Two wire hoops grip the first segment of a finger, and on the palm side something must hold them at their spacing. Each hoop is 1 mm brass wire, 19 mm inside, with its centre 5.1 mm to either side of the plane midway between them. This piece meets both hoops 18 degrees round from their lowest point; an identical one does so from the other side, and the two should meet at the bottom so that they can be joined. Up to 2.5 N passes through each from hoop to hoop. Nothing may enter the 19 mm bore, the piece touches sweaty skin, and 40 are needed a year.

A staple of 1 mm C260 brass wire does this with two bends. C260 is lead-free, bends without cracking and solders to the hoops.

The legs stand 8.2 mm apart on their centres, so each lies against the inner face of its hoop, along the tangent. That gives a lap for the solder and keeps the wire out of the bore. Each leg runs 0.9 mm one way from the contact point and 2.7 mm the other, to the bar. The 2.7 mm puts the bar's centre 0.52 mm from the lowest line, so the two bars lie 0.04 mm apart and one run of solder joins them.

With 2.5 N across an 8.2 mm span held at both ends, bending is 2.5 x 8.2/2/0.098 = about 105 MPa. The bends have a 1.5 mm radius, and the cut ends are chamfered 0.2 mm for the skin.

CAD program (OpenSCAD, mm):

```openscad
/*
Tie bar. The origin is on the hoops' axis (X), midway between them; the legs touch the hoops straight below it, at -Z.
In place the piece is turned -18 degrees about X, and its twin is the same turned half round Z.
*/

$fn = 96;

WIRE_D = 1;
WIRE_END = 0.2;  // chamfer on cut ends near the skin
BEND_R = 1.5;
HOOP_BORE = 19;  // ISO 8653 ring size 60
HOOP_US = [-6.3, 3.9];
TIE_LEG = 3.6;
TIE_REACH = 2.7;  // from where a leg touches the hoop to the bar
HOOP_R = (HOOP_BORE + WIRE_D) / 2;

half = (HOOP_US[1] - HOOP_US[0]) / 2 - WIRE_D;
eps = 0.01;

// straight leg along +Z, chamfered at its cut end
module leg(length) {
    r = WIRE_D / 2;
    rotate_extrude()
        polygon([
            [0, 0],
            [r - WIRE_END, 0],
            [r, WIRE_END],
            [r, length],
            [0, length]
        ]);
}

// quarter bend from +X to +Y, centred on the origin
module bend() {
    rotate_extrude(angle = 90)
        translate([BEND_R, 0])
            circle(d = WIRE_D);
}

module tie_bar() {
    // bar
    translate([0, TIE_REACH, 0])
        rotate([0, 90, 0])
            cylinder(d = WIRE_D, h = 2 * (half - BEND_R + eps), center = true);

    // legs and bends
    for (side = [0, 1])
        mirror([side, 0, 0]) {
            translate([half, TIE_REACH - TIE_LEG, 0])
                rotate([-90, 0, 0])
                    leg(TIE_LEG - BEND_R + eps);
            translate([half - BEND_R, TIE_REACH - BEND_R, 0])
                bend();
        }
}

translate([0, 0, -HOOP_R])
    tie_bar();
```
